A vertical crankshaft, turning at up to 3,000 rpm, needs a small balancing weight at its lower end with a static moment of 2.5 kg mm about the axis. The shaft there is 14 mm in diameter with a flat 6 mm from its axis, and the heavy side must lie opposite the flat. Above sits a pulley with a 35 mm flange as its lower face; its belt runs off to one side, 2.5 mm above that face when centred and 1 mm when it has sunk onto the flange. An M6 screw with an 18 mm washer goes into the shaft's end, which lies 4.5 mm below the pulley, and must clamp the weight against the pulley. From the pulley to the floor below there are 11 mm, of which washer and screw head need 5. The nearest fixed part stands 52 mm from the axis. Spilled liquid may reach it.

Only 6 mm of height is left, so the moment has to come from radius. A half disc of 46 mm radius and 5 mm thickness in steel gives 2/3 x 46³ x 5 x 7.85 g/cm³ = 2.55 kg mm; the hub on the other side takes off a little, leaving 2.5. It runs 6 mm clear of the nearest fixed part and 1 mm below the belt at its lowest, and the screw head stays about 1 mm above the floor.

The hole is D-shaped with 0.3 mm of play and takes its angle from the shaft's flat, so the weight can't be fitted the wrong way round. A hub of 13 mm radius closes the ring round the shaft.

All of this is a flat outline, so S235 sheet is laser-cut, tumbled to take off the burr, and zinc plated against spills.

The model, in FreeCAD:

```python
"""Trim weight. Its heavy side lies toward +x, opposite the crankshaft's flat; z = 0 is its lower face, on the washer."""

import math

import FreeCAD as App
import Part
from FreeCAD import Vector

SHAFT_D = 14
SHAFT_FLAT = 6
TRIM_R = 46
TRIM_HUB_R = 13
TRIM_T = 5
TRIM_PLAY = 0.3

# Half disc with the hub's half round on its straight side
outline = Part.Wire([
    Part.Arc(Vector(0, -TRIM_R, 0), Vector(TRIM_R, 0, 0), Vector(0, TRIM_R, 0)).toShape(),
    Part.LineSegment(Vector(0, TRIM_R, 0), Vector(0, TRIM_HUB_R, 0)).toShape(),
    Part.Arc(Vector(0, TRIM_HUB_R, 0), Vector(-TRIM_HUB_R, 0, 0), Vector(0, -TRIM_HUB_R, 0)).toShape(),
    Part.LineSegment(Vector(0, -TRIM_HUB_R, 0), Vector(0, -TRIM_R, 0)).toShape(),
])
weight = Part.Face(outline).extrude(Vector(0, 0, TRIM_T))

# D-shaped bore for the shaft and its flat
bore_r = (SHAFT_D + TRIM_PLAY) / 2
flat_x = -SHAFT_FLAT - TRIM_PLAY / 2
flat_y = math.sqrt(bore_r**2 - flat_x**2)
bore_outline = Part.Wire([
    Part.Arc(Vector(flat_x, -flat_y, 0), Vector(bore_r, 0, 0), Vector(flat_x, flat_y, 0)).toShape(),
    Part.LineSegment(Vector(flat_x, flat_y, 0), Vector(flat_x, -flat_y, 0)).toShape(),
])
bore = Part.Face(bore_outline).extrude(Vector(0, 0, TRIM_T))

result = weight.cut(bore)
Part.show(result)
```
